The mill's refrigeration unit draws air in through the left side of the cabinet and blows it out on the right, because its back faces a wall. These covers close both sides and let that air pass.

Take distances forward from the rear panel's outer face and up from the base's underside. Base and deck offer flat flanges in one plane, with M4 threads 25, 260 and 480 mm forward, at heights of 17 and 285 mm. The deck's rounded edge begins at 296 mm. The front housing's side plate starts 503 mm forward.

The condenser stands 11 mm inside the left cover. It spans 20 to 240 mm forward and 8 to 223 mm up.

The machine runs on 230 V. An earth lead from the base reaches the inside of each cover 320 mm forward and 90 mm up, and ends in a 6.3 mm push-on terminal.

The covers carry no load. They are wiped with detergent or 70% ethanol, and protection is IP30. We need 600 a year, two for each machine.

A cover that carries nothing and rests on flat flanges can stay a flat sheet. I cut it by laser from 1.5 mm steel DC01 and powder-coat it. Without bends it can be turned over, so one cut sheet serves left and right.

The coat insulates the cover from its flanges, and a plain sheet would have nothing to take the earth lead: a loose live wire could then put 230 V on the cover. So before coating, a 6.3 x 0.8 mm earth tab is welded to its inside, 320 mm forward and 90 mm up, and masked. From then on there are left and right covers, 300 of each a year. The program draws the left cover, and the right one is its mirror image.

It measures 502.5 x 296 mm. That leaves 0.5 mm to the front housing and stops where the deck's edge begins to curve, so the cover lies flat. Six 4.5 mm holes take the M4 screws.

The air passes through 120 upright slots of 60 x 2.4 mm, in three rows of forty. IP30 keeps out a 2.5 mm probe, which sets the width. Their open area is about 120 x 143 = 17,100 mm², or 36% of the condenser's 220 x 215 mm face. The field lies opposite the condenser, so the air goes straight in. Bars of 2.6 mm remain between the slots, and 6 mm between the rows.

CAD program (CadQuery, mm):

```python
"""Left side cover, upright as fitted: x runs to the inside, y to the rear and z up.

The right cover is its mirror image, from the same cut sheet.

The rear panel's outer face lies at y = 320, the base's underside at z = 20.
"""

import cadquery as cq

CLEAR = {3: 3.4, 4: 4.5, 5: 5.5, 6: 6.6}
FOOT_H = 20
BACK = 320  # rear panel's outer face
SKIN = 1.5
FRAME_T = 2
DECK_Z = 320
DECK_FRONT = -183
COVER_TOP = DECK_Z - 2 * FRAME_T
SCREW_ROWS = (FOOT_H + 17, DECK_Z - 15)
COVER_SCREWS_Y = (-160, 60, 295)
VENT, VENT_PITCH, VENT_COUNT, VENT_AT = (2.4, 60), (5, 66), (40, 3), (190, 150)  # IP30
TAB_AT, TAB_FOOT, TAB_T, TAB_W, TAB_L = (0, 110), (12, 10), 0.8, 6.3, 9.2  # takes the earth lead's terminal

cover = (
    cq.Workplane("YZ", origin=(-SKIN / 2, DECK_FRONT + 0.5, FOOT_H))
    .rect(BACK - DECK_FRONT - 0.5, COVER_TOP - FOOT_H, centered=False)
    .extrude(SKIN)
    .edges("|X")
    .fillet(2)
)

screws = (
    cq.Workplane("YZ", origin=(-SKIN / 2, 0, 0))
    .pushPoints([(y, z) for y in COVER_SCREWS_Y for z in SCREW_ROWS])
    .circle(CLEAR[4] / 2)
    .extrude(SKIN)
)

vents = (
    cq.Workplane("YZ", origin=(-SKIN / 2, *VENT_AT))
    .rarray(*VENT_PITCH, *VENT_COUNT)
    .slot2D(VENT[1], VENT[0], 90)
    .extrude(SKIN)
)

# Welded on before coating, and masked
earth_tab = (
    cq.Workplane("YZ", origin=(SKIN / 2, *TAB_AT))
    .rect(*TAB_FOOT)
    .extrude(TAB_T)
    .faces(">X")
    .workplane()
    .rect(TAB_T, TAB_W)
    .extrude(TAB_L)
)

result = cover.cut(screws).cut(vents).union(earth_tab)
```
